A servo motor's power lead, 7.1 thick, leaves a plastic cap through an arch that is open at the bottom. This part seals lead to cap. Pull on the lead is taken elsewhere.

Datum: the cap's front lower edge, y to the rear, z up. The lead's axis is at z = 4.4. The front wall is 2 thick, and its arch is 9 wide at that height and 9.4 at the rim. Behind the wall there is room as far as a rib at y = 7.5: 5.5 long at the rim, 4.9 at the ceiling, which is at z = 9.8. Up to 30 of width is free near the rim. A flat rubber gasket closes the room from below at z = 0 when the cap is screwed down.

Coolant splash and dust outside. The yearly need is 20,000.

The cap's own screws can do the sealing if the rubber is taller than its room. The block is moulded in NBR, 10.2 high under a 9.8 ceiling, so tightening the cap presses it 0.4 mm between ceiling and gasket.

It is 13 wide and 5 long, with its upper edges rounded at 3 mm. The width leaves about 3 mm of rubber on each side of the lead, and overlaps the arch by 2 mm a side, so that the block can't be drawn out through it.

A nose fills the arch and is 0.2 a side larger than it. The bore is 6.8 for the 7.1 lead, which it grips all round. The mould opens along the lead, and a pin forms the bore.

The part in CadQuery (millimetres):

```python
"""Power grommet. Drawn from the cap's front lower edge, y to the rear and z up; its nose begins 0.5 behind that edge."""

import cadquery as cq

GROMMET_SQUEEZE = 0.2  # a side
LEAD_D = 7.1
GROMMET_BORE = LEAD_D - 0.3
CAP_L = 32
CAP_H = 11.8
CAP_WALL = 2
CAP_LEAD_Z = 4.4
CAP_GROMMET = (13, 5)  # wide, long


def lead_gate(width, front, rear):
    """An arch round the power lead, open below."""
    return (
        cq.Workplane("XZ", origin=(0, front, 0))
        .moveTo(-width / 2, CAP_LEAD_Z)
        .lineTo(-width / 2 - 0.2, 0)
        .lineTo(width / 2 + 0.2, 0)
        .lineTo(width / 2, CAP_LEAD_Z)
        .threePointArc((0, CAP_LEAD_Z + width / 2), (-width / 2, CAP_LEAD_Z))
        .close()
        .extrude(front - rear)
    )


CAP_GATE_W = LEAD_D + 1.9
CAP_RIB_Y = CAP_WALL + CAP_GROMMET[1] + 0.5

bore = (
    cq.Workplane("XZ", origin=(0, 0, CAP_LEAD_Z))
    .circle(GROMMET_BORE / 2)
    .extrude(CAP_L / 2, both=True)
)

grommet = (
    cq.Workplane("XY", origin=(0, CAP_RIB_Y - 0.1 - CAP_GROMMET[1], 0))
    .box(*CAP_GROMMET, CAP_H - CAP_WALL + 0.4, centered=(True, False, False))
    .edges("|Y and >Z")
    .fillet(3)
    .union(lead_gate(CAP_GATE_W + 2 * GROMMET_SQUEEZE, 0.5, CAP_RIB_Y - 1))
    .cut(bore)
)

result = grommet
```
